A cargo drone carries a box 270 mm wide on two 6061-T6 rails, 18 wide and 10 high, whose outer faces are 274 apart; we need the piece along each rail that keeps the box from sliding sideways. It must also stiffen the rail, because the front landing gear, held to it by M6 screws at y = 482 and 566, pushes it up in a landing and bends it by up to 159 N m. Counting y forward from the main spar, the rail is held by a frame whose front face is at 46 and by another from 617 to 623; the box stands from 70 to 590. There are 39 mm free outside the rail, and the plywood floor under it reaches 3 mm past its outer face. We build 120 of these a year.

The rail alone can't take the bending: at a screw hole its section modulus is 12 × 10² / 6 = 200 mm³, so 159 N m would mean about 800 MPa. I stand a 3 mm plate on edge against its outer face, 40 high. Together they have 30,500 mm⁴ at the hole, which gives 143 MPa at the plate's top and 65 in the rail. 7075-T6 carries that easily.

On the outer face the plate also leaves the box 2 mm at each side. It runs from y = 60 to 623, so it passes the whole box and ends inside the front frame, which holds it upright. Towards the rear frame the bending fades, so the height tapers to 16 over the last 240 mm.

It is laser-cut flat. Six holes for M4 screws, with glue between, join it to the rail; they lie at mid-height of the rail and miss the gear's screws.

The model, in CadQuery:

```python
"""Cargo guide, drawn flat: x is the brief's y, and y is height, with the top of the plywood floor at -240."""

import cadquery as cq

PLY = 6
SHEET = 3
BAY_FRAME_Y = 620
FLOOR_Z = -240
RAIL_H = 10
RAIL_Y = (-260, BAY_FRAME_Y + PLY / 2)
GUIDE_H, GUIDE_Y, GUIDE_TAPER, GUIDE_SCREW_Y = 40, 60, (240, 16), (90, 250, 400, 458, 524, 595)
SCREW = {3: (5.5, 2.5, 0.5, 3.4), 4: (7, 3, 0.7, 4.5), 5: (8.5, 4, 0.8, 5.5), 6: (10, 5, 1, 6.6)}


def clearance(screw):
    return SCREW[screw][3]


def plate(thick):
    """The workplane of a flat piece that lies evenly about z = 0."""
    return cq.Workplane("XY").workplane(offset=-thick / 2)


(taper, low), top = GUIDE_TAPER, FLOOR_Z + GUIDE_H
guide = (
    plate(SHEET)
    .polyline([(GUIDE_Y, FLOOR_Z), (RAIL_Y[1], FLOOR_Z), (RAIL_Y[1], top), (GUIDE_Y + taper, top), (GUIDE_Y, FLOOR_Z + low)])
    .close()
    .pushPoints([(y, FLOOR_Z + RAIL_H / 2) for y in GUIDE_SCREW_Y])
    .circle(clearance(4) / 2)
    .extrude(SHEET)
)

result = guide
```
